We need a small round stud that closes a hole in the chest of a toy robot and looks like a rivet. The chest is an ABS moulding. Take the hole's inner seat as datum. Outward from it runs a 4.7 mm bore, which widens slightly; the curved chest surface crosses the bore about 2 mm out in the middle, at a slant of some 40 degrees: about 3.7 mm out on one side, and about 0.3 mm inward of the seat on the other. Inward from the seat there is a 2.4 mm hole, of which you may use 2.4 mm. The stud should stand visibly above the chest without a sharp edge. It carries no working load, but children will pick at it and it must stay in for good. Indoor use. 400,000 a year.

The stud has to fill a bore, look like a rivet and never come out. ABS, the chest's own material, lets solvent cement weld the two together. At 400,000 a year it is injection moulded.

The head is 4.6 mm across, 0.05 mm clear of the bore all round at the seat. It is 4.6 mm high, for a seat 1 mm deeper than the brief's, so it stands about 1.6 mm above the chest in the middle. A 1.9 mm radius turns the top into a dome that gives fingernails little hold. The deeper seat is for the head's square lower edge: on the low side of the slant the chest ends about 0.3 mm short of the brief's seat, which would leave this edge bare, and a nail could get under it. The chest's designer is therefore asked to set the seat and its stem hole 1 mm deeper, with the wall behind them as thick as now; the edge then lies about 0.7 mm below the surface there. The two changes must go in together: on the brief's seat this head would stand about 2.6 mm above the chest in the middle, with its edge still bare.

The stem is 2.34 mm in diameter and 2.4 mm long. The 0.06 mm left in the hole is room for cement. A 0.3 mm taper at its tip finds the hole. The mould parts under the head, and the gate sits on the stem's end, where its mark is hidden.

The model, in build123d:

```python
"""Chest stud."""

import math
from build123d import *

GLUED = 0.06
PEG = 2.4
STUD_D = 4.6
STUD_STEM = 2.4
ON_BASE = (Align.CENTER, Align.CENTER, Align.MIN)


def spot(axis, a, b, w):
    """The point at w along an axis; a and b are the other two coordinates in their order."""
    return Vector({"x": (w, a, b), "y": (a, w, b), "z": (a, b, w)}[axis])


def outline(axis, corners, w, grow=0):
    """The face across an axis at w, through rounded corners and grown outward."""
    points = [Vector(*c[:2]) for c in corners]
    sense = math.copysign(1, sum(p.cross(q).Z for p, q in zip(points, points[1:] + points[:1])))
    arcs = []
    for k, (point, corner) in enumerate(zip(points, corners)):
        come, go = (point - points[k - 1]).normalized(), (points[(k + 1) % len(points)] - point).normalized()
        half = math.atan2(come.cross(go).Z, come.dot(go)) / 2
        point += Vector(come.Y + go.Y, -come.X - go.X).normalized() * (sense * grow / math.cos(half))
        r = max(corner[2] + grow * math.copysign(1, half * sense), 0.3) if corner[2:] and corner[2] else 0
        reach, crest = r * math.tan(abs(half)), (go - come).normalized() * (r / math.cos(half) - r)
        arcs.append([spot(axis, p.X, p.Y, w) for p in (point - come * reach, point + crest, point + go * reach)])
    edges = []
    for arc, after in zip(arcs, arcs[1:] + arcs[:1]):
        edges += [Edge.make_three_point_arc(*arc)] if arc[0] != arc[2] else []
        edges.append(Edge.make_line(arc[2], after[0]))
    return Face(Wire(edges))


def turned(profile, axis=Axis.Z):
    """A solid of revolution through (height, radius) corners; a third size rounds a corner."""
    plane = Plane(axis.position, z_dir=axis.direction)
    return Solid.revolve(plane.from_local_coords(outline("y", [(r, h, *rounding) for h, r, *rounding in profile], 0)), 360, axis)


with BuildPart() as stud:
    Cylinder(STUD_D / 2, 4.6, align=ON_BASE)  # for a seat 1 mm deeper, which keeps the lower edge below the chest's surface
    fillet(stud.edges().sort_by(Axis.Z)[-1], 1.9)
    add(turned([(0, 0), (0, (PEG - GLUED) / 2), (0.3 - STUD_STEM, (PEG - GLUED) / 2), (-STUD_STEM, PEG / 2 - 0.3), (-STUD_STEM, 0)]))

result = stud.part
```
